Needed 3,000 times a year, this frame holds a robot's scrubbing roller, 400 mm long and 80 mm across, which presses on the floor with up to 80 N in detergent. From the roller's axis and the robot's midplane, which lies 1 mm left of the roller's middle, the drive-end bearing seats 202 mm left with a 13.4 mm passage and three M3 screws on a 25 mm circle, and a removable cover seats 204 right, on M5 hand screws 36 up, 36.5 ahead and behind; a carrier lies 50 above with M5 screws at ±120 (31 ahead), ±88 (1 behind), ±28 (33 behind) and ±28 (9 behind). Also fixed are a hood below (4.2 mm tapping screws at 160 and 70 right and 160 left, 31.5 ahead and behind), motor bracket (M4, 182 left, 12 ahead, 38 behind), belt cover (M4, 22 up, 38 ahead, 40.5 behind) and M5 jets (±106, 19 ahead); tyres pass 48 ahead, a linkage 49 behind, hands touch the long edges, and our tumbler takes 300 mm.

The roller must come out sideways, so the frame is fixed at one end only. A web runs over the roller and folds down into a full leg at the drive end. At the other end two short tabs, 16 mm wide, take clinch nuts for the cover's hand screws and leave the roller's way free.

It is 2 mm stainless 304, laser-cut and folded, since it lives in detergent. Half the floor load, 40 N, acts 82 mm outside the carrier's last screw. Over the 89 mm web, less one hole, that gives about 59 MPa, well below yield. The width also leaves a few millimetres to tyres and linkage.

The motor bracket, belt cover and jets screw into threads in the sheet. At over 400 mm the frame does not fit the tumbler, so its long edges get a 0.3 mm break, brushed on at the bench. The tabs' inner sides and lower ends, and the web's end between them, get the same 0.3 mm break: a hand passes them when it draws the roller out, and a break on the long edges alone would leave them sharp.

The model, in FreeCAD:

```python
"""Scrub frame, drawn where it stands in the robot: x = 0 is the robot's midplane, +x its left, -y its front, and z = 0 the floor. The roller's axis lies at y = 205, z = 40."""

import math
import FreeCAD as App
import Part
from FreeCAD import Vector

SIDES = (1, -1)
CLEAR = {3: 3.4, 4: 4.5, 5: 5.5}  # clearance holes; a tapped hole is drawn at its major diameter
CLINCH_HOLE = {5: 6.4}  # for clinch nuts
EDGE_BREAK = 0.3  # brushed off the cut edges that a hand meets, on sheet pieces too long to tumble
SHEET = 2
WET_D = 80
WET_Y = 205
LEG_X, WEB_Z = 202, 90
FRAME = (160.5, 249.5)  # y to y
HOOD = (160.5, 249.5)  # y to y
ROLLER = (WET_Y, WET_D / 2)  # (y, z)
LIFT_Y = 214
MOTOR_Y = 218
KNOB_YS = (168.5, 241.5)  # hand screws
COVER = (174, 241, 62)  # the drive cover: y to y, z of its ears
SCREWS = ((120, 174), (88, 206), (28, 238))  # the carrier's screws on the left
KNOB_LEVEL = 76
HOOD_XS = (-160, -70, 160)
HOUSING_PCD = 25
MOTOR_FEET = ((-20, -25), (-20, 25))
STUD_X = 28
TROUGH_Y = WET_Y - 19
JETS = [(s * 106, TROUGH_Y) for s in SIDES]


def holes(axis, spots, d, start, end):
    """Cutters at (y, z) across X or (x, y) across Z, 1 mm longer than the hole at each end."""
    length = end - start + 2
    if axis == "X":
        return [Part.makeCylinder(d / 2, length, Vector(start - 1, y, z), Vector(1, 0, 0)) for y, z in spots]
    return [Part.makeCylinder(d / 2, length, Vector(x, y, start - 1)) for x, y in spots]


def ring(count, d, first=0):
    return [(d / 2 * math.cos(a), d / 2 * math.sin(a)) for a in (math.radians(first + k * 360 / count) for k in range(count))]


def moved(spots, u, v):
    return [(a + u, b + v) for a, b in spots]


def fold(side, root, foot, start, end):
    """Sheet that runs in the web from x = root to the leg on the given side and down to z = foot, bent at an inner radius of its thickness."""
    inner, outer = SHEET, 2 * SHEET
    x, z = LEG_X - inner, WEB_Z - outer  # the bend's axis

    def at(u, v):
        return Vector(u, start, v)

    def bend(r):
        k = r * math.sqrt(0.5)
        return Part.Arc(at(side * x, z + r), at(side * (x + k), z + k), at(side * (x + r), z)).toShape()

    def line(a, b):
        return Part.LineSegment(at(*a), at(*b)).toShape()

    edges = [
        line((root, z + outer), (side * x, z + outer)),
        bend(outer),
        line((side * (x + outer), z), (side * (x + outer), foot)),
        line((side * (x + outer), foot), (side * (x + inner), foot)),
        line((side * (x + inner), foot), (side * (x + inner), z)),
        bend(inner),
        line((side * x, z + inner), (root, z + inner)),
        line((root, z + inner), (root, z + outer)),
    ]
    return Part.Face(Part.Wire(edges)).extrude(Vector(0, end - start, 0))


def broken(sheet, start, end, where):
    """A folded piece of the frame, its edges broken before it joins the others: those along its sides, and those across its width that where picks by their middles."""
    edges = []
    for e in sheet.Edges:
        c = e.CenterOfMass
        along_side = min(abs(c.y - start), abs(c.y - end)) < 1e-4
        if abs(e.Length - SHEET) > 1e-3 and (along_side or where(c)):
            edges.append(e)
    return sheet.makeChamfer(EDGE_BREAK, edges)


HOUSING_SCREWS = ring(3, HOUSING_PCD, 90)

hood_screws = [(x, y) for x in HOOD_XS for y in (HOOD[0] + 13, HOOD[1] - 13)]
carrier_screws = [(s * x, y) for s in SIDES for x, y in SCREWS]
stud_spots = [(s * STUD_X, LIFT_Y) for s in SIDES]
motor_feet = moved(MOTOR_FEET, LEG_X, MOTOR_Y)
cover_ears = [(COVER[0] - 7, COVER[2]), (COVER[1] + 4.5, COVER[2])]


def scrub_plate():
    y0, y1 = FRAME
    leg, web = (LEG_X, LEG_X + SHEET), (WEB_Z - SHEET, WEB_Z)

    end_x = SHEET - LEG_X
    frame = broken(fold(1, end_x, 12, y0, y1), y0, y1, lambda p: p.x < end_x + 0.01)  # all but the leg's foot

    foot = KNOB_LEVEL - 8
    tabs = [broken(fold(-1, 10 - LEG_X, foot, y - 8, y + 8), y - 8, y + 8, lambda p: p.z < foot + 0.01) for y in KNOB_YS]  # all but the root, which lies in the web
    frame = frame.fuse(tabs).removeSplitter()

    cutters = holes("X", [(y, KNOB_LEVEL) for y in KNOB_YS], CLINCH_HOLE[5], -LEG_X - SHEET, -LEG_X)
    cutters += holes("X", [ROLLER], 13.4, *leg)
    cutters += holes("X", moved(HOUSING_SCREWS, *ROLLER), CLEAR[3], *leg)
    cutters += holes("X", cover_ears, 4, *leg)
    cutters += holes("Z", hood_screws, CLEAR[4], *web)
    cutters += holes("Z", carrier_screws + stud_spots, CLEAR[5], *web)
    cutters += holes("Z", motor_feet, 4, *web)
    cutters += holes("Z", JETS, 5, *web)
    return frame.cut(cutters).removeSplitter()


result = scrub_plate()
Part.show(result)
```
